To load a thermal printer, the user pushes the paper's end under the platen. This part must turn it up round the back of the platen and into the nip below the print head, unseen and at the first try. It also holds the paper sensor.

Datum: the platen's axis, middle of the paper (110 mm wide).
- Platen: rubber, 16.2 mm across.
- Guide rod, from which the paper comes: 8 mm across, axis 16 mm ahead, 13.5 mm below.
- Print head: underside 8.1 mm above, from 6 mm ahead to 16 mm behind.
- Paper roll: its top 24.5 mm below.
- Side plates: inner faces 57 mm left and right. Tapping screws 2.9 × 13 come through them 8 mm deep, 7.5 mm behind and 12 mm below, and 18 mm behind and 3.5 mm above.
- Sensor: 25.4 × 11.5 × 6.4 mm, must see the paper on the platen; same screws, 19 mm apart, 6 mm behind its lens.

60 printers a year.

What matters is a smooth curve that closes in on the platen. I wrap a 10 mm radius round it through 140°, with its centre 0.5 mm ahead of the platen's axis and 1 mm below. The gap then narrows from 2.9 mm under the platen to 0.8 mm at the tip, and the paper's end has only the nip to go to.

- The floor starts 0.5 mm behind the guide rod and 2.5 mm below its top, then rises 1 mm, so the end meets no step.
- The top stays 0.6 mm below the print head.
- At the back a shelf 7.5 mm thick has the sensor under it, which looks forward through a 9 × 5 mm window.
- The block is 113.9 mm long, 0.1 mm less than the space between the side plates. All screws cut their own threads in 2.3 mm holes.

Sixty a year do not repay a mould, so it is sintered from PA12 powder and tumbled smooth for the paper. Sintering is only good to about 0.3 mm over this length, though: a block sintered to the full 114 mm between the side plates could come out that much too long and hold them apart. So it is sintered 115 mm long, and its ends are milled to bring it to 113.9 mm.

The model, in CadQuery, with the ends milled:

```python
"""Paper chute.

x = 0 is the middle of the paper; y runs back from the printer's front face
and z up from its underside. The platen's axis lies at y = 28, z = 77.
"""

import math
import cadquery as cq

SIDES = (-1, 1)

TAPPING_LONG, TAPPING_PILOT = 13, 2.3
PAPER_Z = 85
CHEEK_IN = 57
CHEEK_T = 8
CHEEK_OUT = CHEEK_IN + CHEEK_T
PLATEN_D = 16
PLATEN_Y = 28
PLATEN_Z = PAPER_Z - PLATEN_D / 2
GUIDE_D = 8
GUIDE_Y = 12
CHUTE_R, CHUTE_CENTRE, CHUTE_WRAP = 10, (PLATEN_Y - 0.5, PLATEN_Z - 1), 140
CHUTE_Y, CHUTE_Z = (GUIDE_Y + GUIDE_D / 2 + 0.5, 39.5, 52), (61.5, PLATEN_Z, PAPER_Z - 0.5)  # its ends, and the step for the paper sensor between them
CHUTE_LONG = 113.9  # with its ends milled; for the sintering file, put 115 here
CHUTE_WINDOW = (9, 5)
CHUTE_SINK = 3
CHUTE_SCREWS = [(35.5, 65), (46, 80.5)]  # y and z, on both sides
SENSOR, SENSOR_HOLES, SENSOR_DROP = (25.4, 11.5, 6.4), 19, 6  # it looks along its y; its screws are so far behind the lens
SENSOR_AT = (0, CHUTE_Y[1] + 0.5, CHUTE_Z[1])  # paper in
PAPER_SENSOR_SCREWS = [(s * SENSOR_HOLES / 2, SENSOR_AT[1] + SENSOR_DROP) for s in SIDES]


def on_wrap(degrees):
    """The point of the chute's arc at an angle, as y and z."""
    a = math.radians(degrees)
    return CHUTE_CENTRE[0] + CHUTE_R * math.cos(a), CHUTE_CENTRE[1] + CHUTE_R * math.sin(a)


(front, step, back), (low, shelf, top) = CHUTE_Y, CHUTE_Z
floor, middle, tip = on_wrap(-90), on_wrap(-90 + CHUTE_WRAP / 2), on_wrap(-90 + CHUTE_WRAP)
chute = (
    cq.Workplane("YZ")
    .moveTo(*floor)
    .threePointArc(middle, tip)
    .lineTo(tip[0], top)
    .lineTo(back, top)
    .lineTo(back, shelf)
    .lineTo(step, shelf)
    .lineTo(step, low)
    .lineTo(front, low)
    .lineTo(front, floor[1] - 1)
    .lineTo(front + 3, floor[1])
    .close()
    .extrude(CHUTE_LONG / 2, both=True)
)

window = (
    cq.Workplane("XZ", origin=(0, step, shelf - SENSOR[2] / 2))
    .rect(*CHUTE_WINDOW)
    .extrude(step - CHUTE_CENTRE[0])
)
chute = chute.cut(window)

depth = TAPPING_LONG + 2
for s in SIDES:
    pilots = (
        cq.Workplane("YZ", origin=(s * (CHEEK_OUT - CHUTE_SINK), 0, 0))
        .pushPoints(CHUTE_SCREWS)
        .circle(TAPPING_PILOT / 2)
        .extrude(-s * depth)
    )
    chute = chute.cut(pilots)

sensor_pilots = (
    cq.Workplane("XY", origin=(0, 0, SENSOR_AT[2] - SENSOR[2]))
    .pushPoints(PAPER_SENSOR_SCREWS)
    .circle(TAPPING_PILOT / 2)
    .extrude(depth)
)
chute = chute.cut(sensor_pilots)

result = chute
```
